- Joins the ball socket of a practice-head holder to the screw that clamps it under a table.
- Datum: the screw's axis, heights z along it, spine toward +x.
- Ball, 28 mm, centre at z 113, pressed down by a collar with 390 N. Collar thread: right-hand, 31.6 mm outside, pitch 2, 0.8 deep, 0.35 flat at the root, 40° flanks, from z 96.5 up. Collar's skirt needs room down to z 98.
- Soft cap, 42 mm across, under a 31.6 mm foot at z 85 (2° conical underside). It rises to z 93; its 12 mm peg grips a 3 mm floor; its notch for the arm is 15.4 wide.
- M6 nut, 10 across flats, 5.2 high, top at z 35.9, pressed in from above.
- Pad's hub comes down to z 39.6.
- Clamp force 300 N, spreading the jaws. Indoors; light and cheap.
- 200,000 a year.

The jaws are pushed apart along the screw's axis, so the spine bends. It stands 23.5 mm out, clear of the 42 mm cap, and is a T: a 15 x 4 mm flange inside for the tension and a 5.5 mm rib outside. 300 N gives 300 x 28.2 x 4.74 / 1,390 + 300 / 107 = about 32 MPa of tension on the inside of the straight part, and more in the corners, which are rounded to 9 and 11 mm. The rib's outer edge takes 300 x 28.2 x 7.8 / 1,390 - 300 / 107 = about 45 MPa of compression. Plain polypropylene would yield, so it is 30% glass-filled nylon, injection moulded and parted in the plane of the C.

One core along the axis forms the ball seat, the bore, the nut's pocket and the screw's hole. It passes the 12 mm peg hole, and so does the nut, 11.5 mm over its corners. The nut bears on a 4.7 mm floor, and six crush ribs hold it. The seat touches the ball only 10 to 22° below its equator, so it wedges. The boss ends at z 39, 0.6 mm below the hub.

The model, in FreeCAD:

```python
"""Frame."""

import FreeCAD as App
import Part
from FreeCAD import Vector
from math import cos, radians, sqrt, tan

DRAFT, CORE_DRAFT, FACE_DRAFT = 1, 0.6, 3
WITNESS = 0.15  # the seam on the boss
BOSS_D, BOSS_Z, BOSS_TOP = 15.5, 26, 39
THROAT, JAW_Z = 23.5, 85.5
FLANGE_W, FLANGE_T = 15, 4
RIB_X, RIB_TOP = 36, 95.5
RIB_W, RIB_FILLET = 5.5, 0.5
THROAT_R, RIB_R = (11, 9), (20, 12)  # lower and upper corner
EJECTOR_D, EJECTOR_DEPTH = 3.4, 0.15  # seats of the ejector pins, at (x, z)
FLANGE_EJECTORS, RIB_EJECTORS = [(19.6, 39.1), (22.3, 84.3)], [(15, 31), (28.5, 35.5), (32.5, 61), (32.5, 67.5)]
SPIGOT_D = 31.6
SPIGOT_Z, SPIGOT_TOP, SPIGOT_CHAMFER, BORE_D = 85, 110.5, 0.9, 24
SEAT_D = 26  # the seat's lower edge: a steep seat wedges the ball harder than the collar's lip does
FLOOR_T, FLOOR_CONE, FLOOR_FILLET = 3, 2, 0.8  # the spigot's floor, its underside a flat cone
SCREW_HOLE_D = 6.4
NUT_H = 5.2
NUT_SINK = 3.1
NUT_TURN = 30
POCKET_AF, CRUSH_AF, CRUSH_R = 10.1, 9.7, 0.3  # six crush ribs grip any nut from 9.78 to 10 across flats
PITCH, THREAD_Z, THREAD_DEPTH, THREAD_FLAT, FLANK = 2, 96.5, 0.8, 0.35, 40
BALL_D = 28
BALL_Z = 113
PEG_D = 12
NUT_Z = BOSS_TOP - NUT_SINK - NUT_H
ORIGIN, Y_AXIS, Z_AXIS = Vector(0, 0, 0), Vector(0, 1, 0), Vector(0, 0, 1)


def on_ball(diameter, known):
    """The other coordinate of a point on a ball's outline."""
    return sqrt((diameter / 2) ** 2 - known**2)


def lean(height, angle=DRAFT):
    return height * tan(radians(angle))


def side_polygon(points):
    """A polyline through points (x, z) in the parting plane."""
    return Part.makePolygon([Vector(x, 0, z) for x, z in points])


def thread_groove(root, mouth):
    """One turn of the collar thread's groove, between two radii, starting on +x at z = 0."""
    wide = THREAD_FLAT + 2 * lean(abs(mouth - root), FLANK)
    relief = lean(THREAD_FLAT / 2, FACE_DRAFT)
    path = Part.Wire(Part.makeHelix(PITCH, PITCH, root))
    start = (root + relief, -THREAD_FLAT / 2)
    profile = side_polygon([start, (mouth, -wide / 2), (mouth, wide / 2), (root - relief, THREAD_FLAT / 2), start])
    return path.makePipeShell([profile], True, True)


def c_outline(x, bottom, top, radii, depth=0):
    """The side view of one layer of the C, from the screw's axis out to x."""
    lower, upper = radii
    inset = 1 - sqrt(0.5)  # from the sharp corner to the middle of its arc, per radius

    def at(u, v):
        return Vector(u, -depth, v)

    return Part.Wire([
        Part.makeLine(at(0, bottom), at(x - lower, bottom)),
        Part.Arc(
            at(x - lower, bottom), at(x - lower * inset, bottom + lower * inset), at(x, bottom + lower)
        ).toShape(),
        Part.makeLine(at(x, bottom + lower), at(x, top - upper)),
        Part.Arc(at(x, top - upper), at(x - upper * inset, top - upper * inset), at(x - upper, top)).toShape(),
        Part.makeLine(at(x - upper, top), at(0, top)),
        Part.makeLine(at(0, top), at(0, bottom)),
    ])


def c_layer(x, bottom, top, radii, depth, draft=DRAFT):
    """One layer of the C, filled, drafted from the parting to its depth on the -y side."""
    d = lean(depth, draft)
    parting = c_outline(x, bottom, top, radii)
    end = c_outline(x - d, bottom + d, top - d, [c - d for c in radii], depth)
    return Part.makeLoft([parting, end], True, True)


def spigot_room():
    """The hollow of the spigot: ball seat, bore, and the hole for the cap's peg."""
    floor, below = SPIGOT_Z + FLOOR_T, SPIGOT_Z - 1
    seat = (SEAT_D / 2, BALL_Z - on_ball(BALL_D, SEAT_D / 2))
    rim = (on_ball(BALL_D, BALL_Z - SPIGOT_TOP), SPIGOT_TOP)
    middle = (seat[1] + rim[1]) / 2
    corner = (BORE_D / 2 - lean(THREAD_Z - floor, CORE_DRAFT), floor)
    sides = side_polygon([rim, (0, SPIGOT_TOP), (0, below), (PEG_D / 2, below), (PEG_D / 2 + lean(FLOOR_T), floor),
                          corner, (BORE_D / 2, THREAD_Z), seat])
    ball = Part.Arc(
        Vector(seat[0], 0, seat[1]), Vector(on_ball(BALL_D, BALL_Z - middle), 0, middle), Vector(rim[0], 0, rim[1])
    )
    room = Part.Face(Part.Wire(sides.Edges + [ball.toShape()])).revolve(ORIGIN, Z_AXIS, 360)
    floor_edges = [e for e in room.Edges if all(abs(v.Z - floor) < 0.01 for v in e.Vertexes)]
    return room.makeFillet(FLOOR_FILLET, [max(floor_edges, key=lambda e: e.Length)])


def hexagon(across_flats, z):
    corners = 1 / cos(radians(30))  # across corners per across flats
    corner = Vector(across_flats * corners / 2, 0, z)
    turns = [App.Rotation(Z_AXIS, NUT_TURN + 60 * i) for i in range(6)]
    points = [turn.multVec(corner) for turn in turns]
    return Part.makePolygon(points + points[:1])


def boss_room():
    """The hollow of the boss: the nut's pocket, open toward the throat, and the screw's hole through its floor."""
    height = BOSS_TOP - NUT_Z
    pocket = Part.makeLoft(
        [hexagon(POCKET_AF, NUT_Z), hexagon(POCKET_AF + 2 * lean(height, CORE_DRAFT), BOSS_TOP)], True, True
    )
    hole = Part.makeCone(
        SCREW_HOLE_D / 2 - lean(BOSS_Z, CORE_DRAFT), SCREW_HOLE_D / 2 + lean(NUT_Z - BOSS_Z, CORE_DRAFT), NUT_Z
    )
    return pocket.fuse(hole)


r = SPIGOT_D / 2
groove = thread_groove(r - THREAD_DEPTH, r + 0.1)
throat = c_layer(THROAT, BOSS_TOP, JAW_Z, THROAT_R, FLANGE_W, -DRAFT)
flange = c_layer(THROAT + FLANGE_T, BOSS_TOP - FLANGE_T, JAW_Z + FLANGE_T, [c + FLANGE_T for c in THROAT_R], FLANGE_W / 2)
rib = c_layer(RIB_X, BOSS_Z, RIB_TOP, RIB_R, RIB_W / 2)

# T-section C: a wide flange inside, a narrower rib outside
rib_roots = App.BoundBox(-1, -RIB_W / 2 - 0.2, BOSS_Z + 1, RIB_X - 1, -RIB_W / 2 + 0.2, RIB_TOP - 1)
half = rib.fuse(flange).cut(throat).removeSplitter()
half = half.makeFillet(RIB_FILLET, [e for e in half.Edges if rib_roots.isInside(e.BoundBox)])
frame = half.fuse(half.mirror(ORIGIN, Y_AXIS)).removeSplitter()
for width, seats in ((RIB_W, RIB_EJECTORS), (FLANGE_W, FLANGE_EJECTORS)):
    for x, z in seats:
        frame = frame.cut(Part.makeCylinder(EJECTOR_D / 2, EJECTOR_DEPTH, Vector(x, -width / 2, z), Y_AXIS))

# boss, its ends drafted from the parting
drop = lean(BOSS_D)
boss_end = [(-BOSS_D, BOSS_Z + drop), (0, BOSS_Z), (BOSS_D, BOSS_Z + drop),
            (BOSS_D, BOSS_TOP - drop), (0, BOSS_TOP), (-BOSS_D, BOSS_TOP - drop), (-BOSS_D, BOSS_Z + drop)]
boss = Part.Face(Part.makePolygon([Vector(-BOSS_D, y, z) for y, z in boss_end])).extrude(Vector(2 * BOSS_D, 0, 0))
post = Part.makeCylinder(BOSS_D / 2, JAW_Z).fuse(
    Part.makeBox(BOSS_D + 2 * WITNESS, 2 * WITNESS, JAW_Z, Vector(-BOSS_D / 2 - WITNESS, -WITNESS, 0))
)
frame = frame.fuse(boss.common(post)).removeSplitter().cut(boss_room())
crush_rib = Part.makeCylinder(CRUSH_R, NUT_H, Vector(CRUSH_AF / 2 + CRUSH_R, 0, NUT_Z))
frame = frame.fuse([crush_rib.rotated(ORIGIN, Z_AXIS, NUT_TURN + 30 + 60 * i) for i in range(6)])

# threaded spigot
spigot_bottom = (0, SPIGOT_Z - lean(r, FLOOR_CONE))
spigot = Part.Face(
    side_polygon([spigot_bottom, (r, SPIGOT_Z), (r, SPIGOT_TOP - SPIGOT_CHAMFER),
                  (r - SPIGOT_CHAMFER, SPIGOT_TOP), (0, SPIGOT_TOP), spigot_bottom])
).revolve(ORIGIN, Z_AXIS, 360)
frame = frame.fuse(spigot).cut(spigot_room()).removeSplitter()
for turn in range(round((SPIGOT_TOP - THREAD_Z) / PITCH) + 1):
    frame = frame.cut(groove.translated(Vector(0, 0, THREAD_Z + turn * PITCH)))

result = frame
Part.show(result)
```
